- Two of these, 11.2 mm apart, are the skeleton of a robot thumb's base segment. A linear servo lies between them.
- Datum: base axis at (0, 0); x toward the thumb's tip, y toward its gripping side.
- Axles of 2.48 mm: the base axis, which turns; the next joint at (56, 0), which turns; a housing post at (49.7, 5.2).
- A pressed cross pin, 2.01 mm, at (59.24, 2.35).
- Servo bearing: centred at (6.8, −8.5), in a seat with a keeper in front. Their tenons are up to 9 mm wide across the thrust. Together they fill 5.4 mm along x, from 4.3 to 9.7.
- Thrust: 150 N toward −x at stall, half on each plate.
- Moving stays begin 6.7 mm from the middle plane, outside the plates.
- Dry indoor use; 2,000 a year.

The stays leave 1.1 mm outside the 11.2 mm gap, so the plate can be 1 mm thick and no more. At that thickness I want hard 301 stainless strip. It is cut by laser, then drilled and reamed in a jig so that the pivots of both plates line up, and blackened.

The seat and keeper need no screws: their tenons stand in a mortise of 5.42 × 9.1 mm, which is broached to size. The thrust lands on the strip behind it, 1.39 mm wide. Taken as a beam fixed at both ends, 75 × 9.1 / 12 = 57 N mm on 0.32 mm³ gives about 177 MPa, little for hard strip.

The three axle holes are 2.5 mm, for 0.02 mm of play. The cross pin's hole is 1.99 mm, for the press fit. Round the two joints the outline has R2.7, which leaves 1.45 mm of metal beside each bore.

CAD program (FreeCAD, mm):

```python
"""Thumb side plate."""

import math
import FreeCAD as App
import Part
from FreeCAD import Vector

AXLE_BORE = 2.5
PIN_TIGHT = 1.99
RING_W = 3
SEAT_T = 4
TENON_W = 9
KEEPER_T = 1.4
THRUST_PLAY = 0.02
BASE_LINK = 56
BEND_BEARING = Vector(6.8, -8.5, 0)
TIP_FOOT = Vector(4 * math.cos(math.radians(36)), 4 * math.sin(math.radians(36)), 0)
SIDE_T = 1
HOUSING_POSTS = [(0, 0), (49.7, 5.2)]


def belt(wheels):
    """The face inside a belt laid anticlockwise round circles (x, y, r); a negative r is a hollow, 0 a corner."""
    runs, edges = [], []
    for (x0, y0, r0), (x1, y1, r1) in zip(wheels, [*wheels[1:], wheels[0]]):
        a, b = Vector(x0, y0, 0), Vector(x1, y1, 0)
        way = (b - a).normalize()
        slope = (r0 - r1) / a.distanceToPoint(b)
        out = way * slope + Vector(way.y, -way.x, 0) * math.sqrt(1 - slope ** 2)
        runs.append((a + out * r0, b + out * r1, out))
    for i, (start, end, out) in enumerate(runs):
        onward, _, next_out = runs[(i + 1) % len(runs)]
        edges.append(Part.LineSegment(start, end).toShape())
        if onward.distanceToPoint(end) > 1e-6:
            x, y, r = wheels[(i + 1) % len(wheels)]
            middle = Vector(x, y, 0) + (out + next_out).normalize() * r
            edges.append(Part.Arc(end, middle, onward).toShape())
    return Part.Face(Part.Wire(edges))


def side_plate_plan():
    return belt([(0, 0, 2.7), (0.9, -5.4, -2), (4.2, -13, 1.3), (42.1, -7.4, 6), (51, -5.6, -2.2), (BASE_LINK, 0, 2.7), (BASE_LINK + TIP_FOOT.x, TIP_FOOT.y, 2),
                 (53.6, 4.6, -1.5), (*HOUSING_POSTS[1], 2.3), (30, 22.6, -20)])


def mortise():
    """Takes the tenons of a bearing seat and its keeper, along x from the bearing's centre."""
    return RING_W / 2 - SEAT_T - THRUST_PLAY / 2, RING_W / 2 + KEEPER_T + THRUST_PLAY / 2, TENON_W / 2 + 0.05


def side_plate_mortise():
    x0, x1, half = mortise()
    return Part.makePlane(x1 - x0, 2 * half, BEND_BEARING + Vector(x0, -half, 0))


SIDE_PLATE_HOLES = {AXLE_BORE: [(0, 0), (BASE_LINK, 0), HOUSING_POSTS[1]], PIN_TIGHT: [(BASE_LINK + TIP_FOOT.x, TIP_FOOT.y)]}
thickness = Vector(0, 0, SIDE_T)
holes = SIDE_PLATE_HOLES

piece = side_plate_plan().extrude(thickness)
piece = piece.cut(side_plate_mortise().extrude(thickness))
for d, places in holes.items():
    for x, y in places:
        piece = piece.cut(Part.makeCylinder(d / 2, SIDE_T + 2, Vector(x, y, -1)))

result = piece
Part.show(result)
```
